This is the core of a drive wheel that runs inside a steel pipe, with a polyurethane tread 25 mm thick and 56 mm wide cast onto it to make 190 mm. It sits on a 25 mm shaft with an 8 x 7 mm key that stands 3 mm out of the shaft and covers all but 2 mm of the length; measured from the wheel's middle, a sprocket's hub bears on it at 32 mm on one side and a sleeve at 32 mm on the other, and the chain's side plates begin at 34.7 mm. The wheel starts with 260 N m and carries 5.5 kN, in wet and dirt, and 60 a year are needed.

Tread and wheel size leave 190 - 2 x 25 = 140 mm for the rim. I turn the hub from a solid slug of S355. It weighs about 6.6 kg, more than a spoked wheel, but at 60 a year it needs no pattern and no welds.

The rim is 56 mm wide, like the tread. A 48 mm boss stands 4 mm out on each side and makes up the 64 mm between sprocket and sleeve. This keeps the tread's edge 6.7 mm from the chain; a rim as wide as the boss would leave only 2.7.

At the start the key pushes with 260 / 0.0125 = 20.8 kN. Over 3 mm of height and 58 mm of straight length that is about 120 MPa, which S355 carries without hardening. The keyway is broached right through and leaves 0.3 mm over the key. Zinc protects the faces that the tread doesn't cover.

The part in FreeCAD (millimetres):

```python
"""Drive hub. Z runs along the shaft from one end face of the boss; the wheel's middle is at Z = 32."""

import FreeCAD as App
import Part
from FreeCAD import Vector

DRIVE_HUB_D = 140
DRIVE_TYRE_W = 56
DRIVE_HUB_L = 64
DRIVE_D = 25
KEY_W = 8
HUB_KEYWAY = 15.8


def turned(profile):
    """Revolves a closed outline of (radius, z) about Z."""
    points = [Vector(r, 0, z) for r, z in profile]
    face = Part.Face(Part.makePolygon(points + points[:1]))
    return face.revolve(Vector(0, 0, 0), Vector(0, 0, 1), 360)


def bore_profile(bore_d, length, edge=0.5):
    ri = bore_d / 2
    return [(ri + edge, 0), (ri, edge), (ri, length - edge), (ri + edge, length)]


RIM_Z = (DRIVE_HUB_L - DRIVE_TYRE_W) / 2
DRIVE_HUB_OUTSIDE = [(24, 0), (24, RIM_Z), (DRIVE_HUB_D / 2 - 1, RIM_Z), (DRIVE_HUB_D / 2, RIM_Z + 2), (DRIVE_HUB_D / 2, DRIVE_HUB_L - RIM_Z - 2),
                     (DRIVE_HUB_D / 2 - 1, DRIVE_HUB_L - RIM_Z), (24, DRIVE_HUB_L - RIM_Z), (24, DRIVE_HUB_L)]
DRIVE_HUB_INSIDE = bore_profile(DRIVE_D, DRIVE_HUB_L)


def make_drive_hub():
    hub = turned(DRIVE_HUB_OUTSIDE + DRIVE_HUB_INSIDE[::-1])
    keyway = Part.makeBox(HUB_KEYWAY, KEY_W, DRIVE_HUB_L, Vector(0, -KEY_W / 2, 0))
    return hub.cut(keyway)


result = make_drive_hub()
Part.show(result)
```
